A hand-aimed suction cup hangs from a robot tool by a two-part clamp that pinches two balls at once. This part is the half under the screw heads.

Datum: centre of the large ball, z toward the small ball, x square to the split.

- Large ball: 31.5 mm at z = 0, cut off flat at z = 9.9 to clear the small ball, on a 25.4 mm neck toward -z that must tilt 12°.
- Small ball: 18.4 mm at z = 23.95, on an 11 mm neck toward +z that must tilt 28°.
- The other half has the same two seats; its split face is at x = -1.
- Two No. 10-32 screws along x, at y = ±11.4, z = 16.7. Heads are 7.9 mm across and seat at x = 8.5. Each pulls 4.1 kN.
- Each ball must hold 4.5 N m.
- With the screws one turn (0.8 mm) slack, neither ball may drop out.
- Oil mist in the air.
- 1,500 a year.

Two halves have to seat the same balls, so I turn one ring of 6061-T6, bore both seats in it and slit it 2 mm wide. This half then matches its partner without fitting. The ring is 36.8 mm across, which leaves 2.6 mm of wall at the large ball's equator.

The seats are 0.07 mm over the balls and run past their equators to mouths of 29.3 and 17.3 mm. With one turn of slack they are still too narrow for the balls beside the slit. The necks can tilt 13.9° and 31°.

By leverage the small ball takes 5.7 kN. In a plain seat it could pivot on its pole, so the pole is relieved 9 mm wide. The ball bears on edges 4.5 mm out. With friction of 0.1, for the oil mist, it holds 2 × 0.1 × 5.7 kN × 4.5 mm = 5.1 N m, a little over the 4.5 N m needed. The large ball's weakest turn needs a test.

The screws get 5.2 mm holes and 9.5 mm counterbores. A 0.4 mm chamfer on the seats' rims keeps them from scoring the balls.

The part in build123d (millimetres):

```python
"""Clamp cap."""

from math import sqrt
from build123d import *

EDGE = 0.4  # broken edges
BALL_D = 31.5
CLAMP_D, CLAMP_L, CLAMP_CHAMFER, SLIT = 36.8, 34.0, 3.2, 2.0
SEAT_DEPTH, SEAT_MOUTH_D = 6.35, 29.3  # the depth runs from the end face to the ball's centre
SEAT_PLAY = 0.07  # 0.05 after anodising; the screws draw it out
SMALL_BALL_D, SMALL_SEAT_DEPTH, SMALL_MOUTH_D = 18.4, 3.7, 17.3
PASSAGE_D = 12.5  # joins the two seats
RELIEF_W, RELIEF_R = 9.0, 6.0  # at each pole of the small seat: an undersize ball bears on both edges and cannot pivot on a point
SCREW_SPACING, SCREW_Z = 22.8, 16.7
COUNTERBORE_D, COUNTERBORE_X = 9.5, 8.5
SCREW_HOLE_D = 5.2
CLAMP_FRONT, CLAMP_REAR = -SEAT_DEPTH, CLAMP_L - SEAT_DEPTH
SMALL_SEAT_Z = CLAMP_REAR - SMALL_SEAT_DEPTH
SEAT_D, SMALL_SEAT_D = BALL_D + SEAT_PLAY, SMALL_BALL_D + SEAT_PLAY
RELIEF_X = sqrt(SMALL_SEAT_D**2 - RELIEF_W**2) / 2 - sqrt(RELIEF_R**2 - RELIEF_W**2 / 4)  # a relief's centre
SEAT_RIMS = [(z, sqrt(d**2 - SLIT**2) / 2 + EDGE) for z, d in ((0, SEAT_D), (SMALL_SEAT_Z, SMALL_SEAT_D))]  # z and radius on the split face
SCREW_YS = (-SCREW_SPACING / 2, SCREW_SPACING / 2)
CENTRED = (Align.CENTER, Align.CENTER)


def clamp_blank():
    """The turned ring that is slit into cap and base."""
    with BuildPart() as blank:
        with BuildSketch(Plane.XY.offset(CLAMP_FRONT)):
            Circle(CLAMP_D / 2)
        extrude(amount=CLAMP_L)
        chamfer(blank.edges().filter_by(GeomType.CIRCLE), CLAMP_CHAMFER)
        # Each seat reaches past its ball's equator, and ends in a short land
        with BuildSketch(Plane.XZ):
            Circle(SEAT_D / 2)
            Rectangle(SEAT_MOUTH_D, SEAT_D, align=(Align.CENTER, Align.MAX))
            Rectangle(PASSAGE_D, SMALL_SEAT_Z, align=(Align.CENTER, Align.MIN))
            with Locations((0, SMALL_SEAT_Z)):
                Circle(SMALL_SEAT_D / 2)
                Rectangle(SMALL_MOUTH_D, SMALL_SEAT_D, align=(Align.CENTER, Align.MIN))
            split(bisect_by=Plane.YZ)
        revolve(axis=Axis.Z, mode=Mode.SUBTRACT)
    return blank.part


def clamp_half(side):
    """The half of the ring on the +x (1) or the -x (-1) side of the slit."""
    with BuildPart() as half:
        add(clamp_blank())
        split(bisect_by=Plane((side * SLIT / 2, 0, 0), z_dir=(side, 0, 0)), keep=Keep.TOP)
        # A chamfer on each seat's rim leads the ball in, and keeps the edge from scoring it
        for z, rim_r in SEAT_RIMS:
            with Locations(Plane((side * SLIT / 2, 0, z), z_dir=(side, 0, 0))):
                Cone(rim_r, rim_r - SLIT, SLIT, align=(*CENTRED, Align.MIN), mode=Mode.SUBTRACT)
        # The relief at the small seat's pole runs out through the mouth
        with BuildSketch(Plane.YZ.offset(side * RELIEF_X)), Locations((0, SMALL_SEAT_Z)):
            Circle(RELIEF_R)
            Rectangle(2 * RELIEF_R, 2 * RELIEF_R, align=(Align.CENTER, Align.MIN))
            split(bisect_by=Plane.YZ)
        revolve(axis=Axis((side * RELIEF_X, 0, 0), (0, 0, 1)), mode=Mode.SUBTRACT)
    return half.part


with BuildPart() as cap:
    add(clamp_half(1))
    with Locations(Plane.YZ.offset(CLAMP_D / 2)), Locations(*[(y, SCREW_Z) for y in SCREW_YS]):
        CounterBoreHole(SCREW_HOLE_D / 2, COUNTERBORE_D / 2, CLAMP_D / 2 - COUNTERBORE_X)

result = cap.part
```
